- It carries a drive wheel's gear motor in the side of a mower's sealed chassis, and keeps water out round motor and shaft.
- Datum: the chassis's seat face, z 0, outward positive, on the shaft's axis; mm.
- Chassis: bore 46.2; flat ring round it to 54 diameter; four holes for 4.2 thread-forming screws on a 50 square.
- Gear motor: 42 diameter, 118 long, 0.78 kg, hanging inward. Its face is at z 0, with a pilot 25 × 2 and four M4 threads, 8 deep, on a 35 circle. The 14 mm shaft runs out to z 32.
- The wheel's hub begins at z 14.
- Load: 60 N on the wheel at z 28; 10 N·m peak torque.
- Hosed, muddy, IP56. Wanted: 40,000 a year.

Torque and sealing decide this piece. The peak 10 N·m puts 143 N on each of the four motor screws (10 / 4 / 0.0175 m), about 9 MPa where a 4 mm screw bears on the edge of its hole in a 4 mm plate. Glass-filled nylon takes that, and moulding forms all the seats at once, without machining.

The plate is 64 mm square, with the motor screws inside and the chassis screws at the corners. A shallow spigot centres it in the 46.2 mm bore and surrounds the gearbox. A 25.1 mm recess centres the motor on its pilot.

Water has three ways in. A groove 1.55 mm deep takes an O-ring of 2 mm cord, squeezed by 22% on the flat ring of the chassis. A collar outside, 5 mm high with a 22 mm bore, holds a lip seal on the shaft and stays 5 mm clear of the wheel's hub. The motor's screw heads have room for sealing washers.

The part in CadQuery (millimetres):

```python
"""Motor flange. Its face on the chassis is z = 0."""

import cadquery as cq

DRAFT = 0.6
BIG = (8.6, 3.2, 4.7)  # thread-forming 4.2
M4_CLEAR = 4.5
SHAFT_D = 14
PAD_BORE = 46
PAD_SCREW = 25
MOTOR_FLANGE_T = 4
GEARBOX_D = 42
GEARBOX_PCD = 35
GEARBOX_PILOT = 25


def turned(profile):
    """The profile (radius, height) revolved about the z axis."""
    return cq.Workplane("XZ").polyline(profile).close().revolve(360, (0, 0), (0, 1))


t = MOTOR_FLANGE_T
side = 2 * (PAD_SCREW + 7)

plate = cq.Sketch().rect(side, side).vertices().fillet(8)
spigot = turned([
    (GEARBOX_D / 2 + 0.2, 0),
    (GEARBOX_D / 2 + 0.3, -4),
    (PAD_BORE / 2 - 0.6, -4),
    (PAD_BORE / 2 - 0.15, -3),
    (PAD_BORE / 2 - 0.1, 0),
])
boss = cq.Workplane("XY", origin=(0, 0, t)).circle(25.8 / 2).extrude(5, taper=1)
bore = turned([
    (0, 0),
    (GEARBOX_PILOT / 2 + 0.05, 0),
    (GEARBOX_PILOT / 2 + 0.05, 2.2),
    (SHAFT_D / 2 + 1, 2.2),
    (SHAFT_D / 2 + 1, t),
    (11, t),
    (11, t + 4.4),
    (11.4, t + 5),
    (0, t + 5),
])
groove = cq.Workplane("XY").circle(26.4).circle(23.7).extrude(1.55)  # for an O-ring 48 x 2

flange = (
    cq.Workplane("XY")
    .placeSketch(plate)
    .extrude(t, taper=2)
    .union(spigot)
    .union(boss)
    .cut(bore)
    .cut(groove)
)

# the screw holes widen upwards by the draft
gearbox_holes = (
    cq.Workplane("XY")
    .polarArray(GEARBOX_PCD / 2, 0, 360, 4)
    .circle(M4_CLEAR / 2)
    .extrude(t, taper=-DRAFT)
)
pad_holes = (
    cq.Workplane("XY")
    .rarray(2 * PAD_SCREW, 2 * PAD_SCREW, 2, 2)
    .circle(BIG[2] / 2)
    .extrude(t, taper=-DRAFT)
)

result = flange.cut(gearbox_holes).cut(pad_holes)
```
